Axial sizes are from the back face of the housing's brim.
- Job: turned by a gloved hand, it draws a plug into its socket and holds it there.
- Socket: two opposite ramps at 6°, 16.7 mm in front of the datum at mid-lug; lugs 23 mm wide, reaching in to 45.5 mm radius.
- Rear housing: brim 101.6 mm across, 4.5 mm thick, with two opposite notches 25 mm wide down to 44.9 mm radius. Behind it is a nylon hub 82.6 mm across, which swells by 0.3 mm on the radius when wet. Three bumps on the hub reach 42.6 mm radius from 3.5 mm behind the datum.
- It goes on from the cord end and must then stay on, turning freely.
- Load: 670 N of cord pull plus 100 N of gasket thrust.
- A closing cap's strap, 10 × 3 mm, ties to it.
- Outdoors, dropped; 20,000 a year.

Wet running on a swelling hub decides the fit. I choose polycarbonate, which hardly swells itself, and bore the web to 83.8 mm: 0.6 mm of radial clearance, of which 0.3 mm is left in the wet. The three bumps still overlap the web by 0.7 mm, so the ring snaps on and stays.

The web is 3 mm thick and overlaps the brim by 8.9 mm. The lugs stand 6.3 mm in from the wall and average 4.2 mm thick. At 385 N each, on the tip, they see 385 × 6.3 / 69 mm³ = 35 MPa, against a yield of about 60.

It is injection moulded. The lugs would be undercuts, so windows in the web behind them let the tool reach their ramps straight along the axis. Twelve ribs, up to 1.7 mm high, give the glove its grip. An eye at the back, open 15 × 5.5 mm, takes the strap.

The part in CadQuery (millimetres):

```python
"""Locking ring. z = 0 is its front rim, 21.5 in front of the back face of the housing's brim, and z runs toward the cord."""

from math import cos, radians, sin
import cadquery as cq

DRAFT, WALL, PLAY = 0.6, 3, 0.25
SHROUD_L = 67
FLANGE_BACK = SHROUD_L + WALL
REAR_AT = FLANGE_BACK
BRIM_T = 4.5
HUB_R = 41.3
RING_AT, RING_L, RING_R, RING_BORE_R, RING_LIP = 53, 23.5, 57, 51.8, 3.5
RING_BODY_R, RING_BACK_R = 56.1, 55
RING_WEB = REAR_AT + BRIM_T - RING_AT
RING_WEB_R = HUB_R + 0.6  # the nylon hub swells by 0.3 in the wet
GRIPS, GRIP_W = 12, 7.5
LUG_R, LUG_W, LUG_FROM, LUG_T, LUG_RAMP = 45.5, 23, 0.6, 4.8, 6
EYE_W, EYE_H, EYE_SLOT = 27, 12, (7.5, 6.5)
MARKS, MARK_D, MARK_DEPTH = 18, 3, 0.15
PIP_ANGLE, PIP_H = -72, 3.5


def polar(r, angle):
    return r * cos(radians(angle)), r * sin(radians(angle))


def turned(*corners):
    """A solid of revolution about z through corners (r, z) or (r, z, fillet)."""
    points = [c[:2] for c in corners]
    section = cq.Sketch().polygon(points + points[:1])
    for r, z, radius in (c for c in corners if len(c) == 3):
        section = section.reset().vertices(cq.selectors.NearestToPointSelector((r, z, 0))).fillet(radius)
    return cq.Workplane("XZ").placeSketch(section.reset()).revolve(360, (0, 0, 0), (0, 1, 0))


def leaning(radius, height, angle):
    """A cylinder about the origin, tipped from z towards x, with its seam off the x axis."""
    return (
        cq.Workplane("XY")
        .cylinder(height, radius)
        .rotate((0, 0, 0), (0, 0, 1), 90)
        .rotate((0, 0, 0), (0, 1, 0), angle)
    )


# friction holds four times what this slope pushes back
RAMP = cq.Plane(
    origin=(0, 0, LUG_T), xDir=(1, 0, 0), normal=(0, -sin(radians(LUG_RAMP)), cos(radians(LUG_RAMP)))
)
above_ramp = cq.Workplane(RAMP).rect(4 * RING_R, 4 * RING_R).extrude(2 * RING_L)


def lug_window():
    """The room behind a lug's ramp, which runs out through the ring's web."""
    return (
        cq.Workplane("XY")
        .center(RING_R / 2, 0)
        .rect(RING_R, LUG_W + 2 * PLAY)
        .extrude(RING_WEB + WALL, taper=-1)
        .intersect(leaning(RING_BORE_R + 0.05, 3 * RING_L, DRAFT))
        .cut(leaning(LUG_R - PLAY, 3 * RING_L, -1))
        .intersect(above_ramp)
    )


foot_r, web_back, rim_r = RING_BORE_R - 0.25, RING_WEB + WALL, (RING_R + RING_BORE_R) / 2
window = lug_window()

# grip ribs
part = (
    cq.Workplane("XY", origin=(0, 0, RING_LIP))
    .polarArray(RING_R, 0, 360, GRIPS)
    .rect(2 * WALL, GRIP_W)
    .extrude(RING_L - RING_LIP, taper=DRAFT)
    .intersect(turned((0, RING_LIP), (RING_R - 0.1, RING_LIP), (RING_R - 0.3, RING_L, 0.8), (0, RING_L)))
)

# wall, and the web that draws the rear housing's brim forward
part = part.union(
    turned((RING_BORE_R, 0), (RING_R, 0, 0.8), (RING_R, RING_LIP), (RING_BODY_R, RING_LIP), (RING_BACK_R, RING_L),
           (RING_BACK_R - 2, web_back), (RING_WEB_R, web_back), (RING_WEB_R, RING_WEB, 0.5), (foot_r, RING_WEB, 0.8))
)

# bayonet lugs for the ramps of a watertight IEC 60309-2 socket
lug = (
    cq.Workplane("XY", origin=(LUG_R, 0, LUG_FROM))
    .rect(LUG_W, LUG_W)
    .extrude(2 * LUG_T, taper=-1)
    .intersect(leaning(rim_r, RING_L, 0))
    .cut(leaning(LUG_R, RING_L, -1))
    .cut(above_ramp)
    .edges(cq.selectors.NearestToPointSelector((LUG_R, 0, 0)))
    .fillet(0.8)
)
for angle in (0, 180):
    part = part.union(lug.rotate((0, 0, 0), (0, 0, 1), angle))
for angle in (0, 180):
    part = part.cut(window.rotate((0, 0, 0), (0, 0, 1), angle))

# eye for the strap of a closing cap
eye = (
    cq.Sketch()
    .push([(0, EYE_H / 2)])
    .trapezoid(EYE_W, EYE_H, 55)
    .reset()
    .vertices(">Y")
    .fillet(8)
    .reset()
    .ellipse(*EYE_SLOT, mode="s")
)
part = part.union(
    cq.Workplane("YZ", origin=(LUG_R, 0, RING_L))
    .placeSketch(eye)
    .extrude(RING_R - LUG_R)
    .intersect(turned((RING_BORE_R + 0.4, RING_L), (RING_BACK_R, RING_L), (RING_BACK_R - 0.2, RING_L + EYE_H),
                      (RING_BORE_R + 0.6, RING_L + EYE_H)))
)

# index pip, and ejector seats on the rim
pip = cq.Solid.makeCone(1.5, 0.7, PIP_H, cq.Vector(*polar(RING_BACK_R - 1.7, PIP_ANGLE), RING_L))
part = part.union(cq.Workplane(obj=pip))
part = part.cut(
    cq.Workplane("XY").polarArray(rim_r, 180 / MARKS, 360, MARKS).circle(MARK_D / 2).extrude(MARK_DEPTH)
)

result = part
```
